Behind a rail carriage travels a 1.5 m mast with a wire feeder and a hose balancer. This part carries the mast.
- Datum: the rail's centre line, on the carriage's top face; distances run backward.
- Carriage: four M8 threads at -8 and 56, 50 mm apart sideways. The carriage supports the part as far as 106.
- Mast: 60 mm square foot centred at 480, with four M8 threads on a 42 mm square, opening downward.
- Cable chain bracket: hangs underneath, centred at 165, on two M5 screws 62 mm apart front to back.
- Load: 20 kg at the mast, centre of mass 0.8 m above its foot. When the carriage runs into its end stop, it slows at 8 m/s² sideways to this part.
- Width at the carriage: 84 mm at most.
- The mast's top should sway no more than a few millimetres.
- 500 a year.

The sideways stop matters most: 20 x 8 x 0.8 = 128 Nm of twist. A closed section resists that far better than a channel or a flat bar, so I take stock steel box, 80 x 40 x 5 mm in S355, sawn to 547 mm, drilled and powder coated.

Over the 374 mm from the carriage's edge to the mast it twists by about 1 mrad, which moves the mast's top 1.5 mm. A channel of the same outline and wall would twist roughly a hundred times as far. The weight bends it with 20 x 9.81 x 0.374 = 73 Nm, only about 6 N/mm².

Each M8 screw clamps a single wall, because clamping across the hollow would squeeze the tube. Its head and key pass through a 14 mm hole in the opposite wall: from above at the carriage, from below at the mast. The chain bracket's M5 threads are tapped straight into the 5 mm lower wall.

The model, in OpenSCAD:

```openscad
// Mast arm.

$fn = 96;

CLEARANCE = 9;  // M8
HEAD = 13;  // M8, ISO 4762
CHAIN_Y = 165;
CHAIN_SCREW = 5;
CHAIN_SCREW_Y = 31;
MAST_X = 180;
MAST_Y = 480;
MAST_PORTS = 21;
MAST_ARM = [80, 40, 5];  // steel box section
MAST_ARM_CORNER = 8;
MAST_ARM_SPAN = [-25, MAST_Y + 42];
eps = 0.01;

width = MAST_ARM[0];
height = MAST_ARM[1];
wall = MAST_ARM[2];

function grid(length, width) =
    [for (x = [-length / 2, length / 2], y = [-width / 2, width / 2]) [x, y]];

MAST_ARM_SCREWS = [for (p = grid(50, 64)) [MAST_X + p[0], 24 + p[1]]];
MAST_SPOTS = grid(2 * MAST_PORTS, 2 * MAST_PORTS);

module rounded_rectangle(width, height, r) {
    offset(r = r)
        square([width - 2 * r, height - 2 * r], center = true);
}

module wall_hole(at, d, z = 0) {
    translate([at[0], at[1], z - eps])
        cylinder(d = d, h = wall + 2 * eps);
}

// For M8 screws in one wall of a box tube; their heads pass the other wall.
module wall_holes(spots, lower = true) {
    for (p = spots) {
        wall_hole(p, CLEARANCE, lower ? 0 : height - wall);
        wall_hole(p, HEAD + 1, lower ? height - wall : 0);
    }
}

module mast_arm_holes() {
    wall_holes([for (p = MAST_ARM_SCREWS) [p[1], MAST_X - p[0]]]);
    wall_holes([for (p = MAST_SPOTS) [MAST_Y + p[0], p[1]]], lower = false);
    for (y = [-CHAIN_SCREW_Y, CHAIN_SCREW_Y])
        wall_hole([CHAIN_Y + y, 0], CHAIN_SCREW);
}

module tube() {
    translate([MAST_ARM_SPAN[0], 0, height / 2])
        rotate([90, 0, 90])
            linear_extrude(height = MAST_ARM_SPAN[1] - MAST_ARM_SPAN[0])
                difference() {
                    rounded_rectangle(width, height, MAST_ARM_CORNER);
                    rounded_rectangle(width - 2 * wall, height - 2 * wall, MAST_ARM_CORNER - wall);
                }
}

difference() {
    tube();
    mast_arm_holes();
}
```
